Marker liquid drips onto the painted top of a vial holder every time a sampling probe leaves a vial, and the paint there would stain and wear under daily wiping with detergent; this part protects it. The holder's top is 164 x 78 mm with 20 mm corner radii, and has three wells in line on its centre, 54 mm apart, each 24.6 mm wide with a 0.5 mm chamfer, for vials of 24 ±0.2 mm that are set in and taken out by hand. It bears no load beyond that handling, and 40 are needed a year.

Stainless 304 takes the staining and wiping without any coating that could wear through. The part is flat, so it is laser cut from 1.5 mm sheet and passivated, with no bends or threads. Left as the laser cuts them, its edges could cut a finger or a glove when vials are handled or the plate is wiped. So before it is passivated, both faces are deburred, and the upper edges of outline and holes are broken by 0.2 to 0.3 mm, drawn as a chamfer of 0.25 mm.

Its outline repeats the holder's, 164 x 78 mm with 20 mm corners, so no painted ledge is left to collect liquid.

The three holes are 25.6 mm wide, the mouth of the wells' chamfers. At 24.6 mm the sheet's edge would cover the chamfer and catch a vial on its way in; at this size the holder still guides the vial. Between the holes 28.4 mm of sheet remains, and 27.9 mm at its upper face, so the plate stays flat while it is handled and glued down.

The part in build123d (millimetres):

```python
"""Vial plate, drawn where it lies on its holder: z = 0 is the holder's foot, and the holder's top is at VIAL_H."""

from functools import cache
from build123d import *

UP = (0, 0, 1)
DOWN = (0, 0, -1)
RIGHT = (1, 0, 0)
BACK = (0, 1, 0)
CUT = Mode.SUBTRACT
STANDING = (Align.CENTER, Align.CENTER, Align.MIN)
SKIN_T = 1.5
VIAL_SIZE = (164, 78)
VIAL_H = 15
VIAL_R = 20
EDGE_BREAK = 0.25  # 0.2 to 0.3, made when the plate is deburred, before it is passivated
VIAL_D, VIAL_LEAD_IN, VIAL_PITCH = 24.6, 0.5, 54  # for ISO 8362-1 vials 10R and 15R, 24 +-0.2


def facing(at, way, across=None):
    """The place at a point whose z points along way."""
    return Location(Plane(at, x_dir=across, z_dir=way))


def about(middle, size):
    return middle - size / 2, middle + size / 2


def rod(d, at, way, length, mode=Mode.ADD):
    with Locations(facing(at, way)):
        Cylinder(d / 2, length, align=STANDING, mode=mode)


def bore(d, at, way, depth, lead_in=0):
    """A hole from its mouth along way, with a chamfer if something is pushed into it."""
    rod(d, at, way, depth, CUT)
    if lead_in:
        with Locations(facing(at, way)):
            Cone(d / 2 + lead_in, d / 2, lead_in, align=STANDING, mode=CUT)


def outline(corners):
    """A sketch through corners (u, v), or (u, v, radius) where they are rounded."""
    with BuildSketch() as sketch:
        Polygon(*[c[:2] for c in corners], align=None)
        for c in corners:
            if len(c) > 2 and c[2]:
                fillet(sketch.vertices().sort_by_distance((c[0], c[1], 0))[0], c[2])
    return sketch.sketch


def rounded(us, vs, r=0):
    return [(us[0], vs[0], r), (us[1], vs[0], r), (us[1], vs[1], r), (us[0], vs[1], r)]


def prism(axis, corners, span, mode=Mode.ADD):
    """An outline extruded along an axis; its corners are (y, z), (x, z) or (x, y)."""
    plane, way = {"X": (Plane.YZ, RIGHT), "Y": (Plane.XZ, BACK), "Z": (Plane.XY, UP)}[axis]
    extrude(Pos(Vector(way) * min(span)) * plane.location * outline(corners), amount=abs(span[1] - span[0]), dir=way, mode=mode)


def vial_holes(d, top, depth, lead_in=0):
    for k in (-1, 0, 1):
        bore(d, (k * VIAL_PITCH, 0, top), DOWN, depth, lead_in)


@cache
def make_vial_plate():
    with BuildPart() as plate:
        prism("Z", rounded(about(0, VIAL_SIZE[0]), about(0, VIAL_SIZE[1]), VIAL_R), (VIAL_H, VIAL_H + SKIN_T))
        vial_holes(VIAL_D + 2 * VIAL_LEAD_IN, VIAL_H + SKIN_T, SKIN_T)
        chamfer(plate.edges().group_by(Axis.Z)[-1], EDGE_BREAK)  # hands and cloths pass over the upper edges
    return plate.part


result = make_vial_plate()
```
